- Carries the power electronics of a driverless carrier, on top of its frame.
- Datum: vehicle centre, x to the rear; frame top at z = 365.
- It rests on two 50 mm cross tubes at x = 150 and 543, each with M6 weld studs at y = ±200. A stud's foot has a collar 7.5 wide and 1 high.
- Sixteen boxed units, 7.4 kg together: six are 150 long and 50 to 60 wide, three 64 x 50, one 110 x 50, three 90 x 36 to 50, and three fuse holders up to 80 x 36. Each is held by two M4 screws through 3 mm ears, from above.
- Fuses go toward the rear, near the service door.
- The plate is lowered in with its units after the lift motor is in place. The motor is 80 wide, on y = 0, and reaches back to x = 265.
- To wind the load down by hand, a long 8 mm key goes in from the rear to the motor's tail, at y = 0, z = 417. No unit may stand in its way.
- Jack seats limit the width to y = ±232.
- 40 a year.

The units must be wired on the bench and dropped in as one, past a motor already fitted. The plate is therefore a single flat piece with a notch, 88 mm wide and open at the front, reaching to x = 275. That clears the motor by 4 mm at each side and 10 mm behind its tail. Behind the notch no unit stands between y = -44 and 35, which leaves the hand key its way.

It is 437 x 450 mm, which leaves 7 mm to the jack seats and reaches over both cross tubes. Four 8 mm holes go over the M6 studs and their 7.5 mm collars, so the plate lies flat on the tubes. But they leave only 0.25 mm each way, less than studs welded to a frame by gun can be trusted to keep, and an M6 nut, with a face about 9 mm across, barely bears round them. The holes must grow to 10 mm, which gives 1.25 mm each way, with 18 mm washers under the nuts.

The thickness is 4 mm S235. All 32 unit screws are tapped straight into it, with over five turns of M4 thread, so nobody needs to reach below. Plate and units weigh about 13 kg, and between the tubes the plate sags only about 0.25 mm. It is laser-cut, tapped and zinc-plated.

CAD program (CadQuery, mm):

```python
"""Power plate."""

import cadquery as cq

RAIL_TOP = 365
END_X = 543
MID_X = 150
MOTOR_SQUARE = 80
LIFT_MOTOR_L = 190
LIFT_MOTOR_X = 75
PLATE_X, PLATE_HALF = (128, 565), 225  # x of the front and rear edges, and half the width
UNIT_PLATE_T = 4
UNIT_Z = RAIL_TOP + UNIT_PLATE_T
EAR = 12
POWER_UNITS = {
    "Servo drive": (150, 50, 110, 1, 5, [(258, y) for y in (79, 137, 195)]),
    "Converter": (150, 60, 60, 1, 4, [(434, 125)]),
    "Brake chopper": (150, 50, 60, 1, 2, [(434, 192)]),
    "Brake release unit": (150, 50, 70, 1, 7, [(434, 60)]),
    "Charge diode": (90, 50, 50, 1, 3, [(228, -79)]),
    "Precharge unit": (90, 50, 50, 1, 3, [(228, -137)]),
    "Voltage relay": (90, 36, 50, 1, 3, [(228, -195)]),
    "Contactor": (64, 50, 70, 2, 3, [(335, y) for y in (-79, -137, -195)]),
    "Fuse holder": (80, 36, 40, 1, 2, [(462, -62)]),  # the fuses stand nearest to the service door
    "Charge fuse": (80, 36, 40, 1, 3, [(462, -104)]),
    "Control fuse": (50, 24, 30, 1, 2, [(476, -140)]),
    "Power block": (110, 50, 40, 2, 5, [(450, -190)]),
}

POWER_STUDS = [(x, y) for x in (MID_X, END_X) for y in (-200, 200)]
POWER_SCREWS = [
    (x + side * (length + EAR) / 2, y)
    for length, *_, spots in POWER_UNITS.values()
    for x, y in spots
    for side in (-1, 1)
]

plate = (
    cq.Workplane("XY", origin=(sum(PLATE_X) / 2, 0, RAIL_TOP))
    .rect(PLATE_X[1] - PLATE_X[0], 2 * PLATE_HALF)
    .extrude(UNIT_PLATE_T)
    .edges("|Z")
    .fillet(8)
    .faces(">Z")
    .workplane(origin=(0, 0, UNIT_Z))
    .pushPoints(POWER_STUDS)
    .hole(8)
    .faces(">Z")
    .workplane(origin=(0, 0, UNIT_Z))
    .pushPoints(POWER_SCREWS)
    .hole(4)
)

# it goes in past the lift motor
motor_notch = (
    cq.Workplane("XY", origin=(LIFT_MOTOR_X + LIFT_MOTOR_L / 2, 0, RAIL_TOP))
    .rect(LIFT_MOTOR_L + 20, MOTOR_SQUARE + 8)
    .extrude(UNIT_PLATE_T)
    .edges("|Z")
    .fillet(8)
)

result = plate.cut(motor_notch)
```
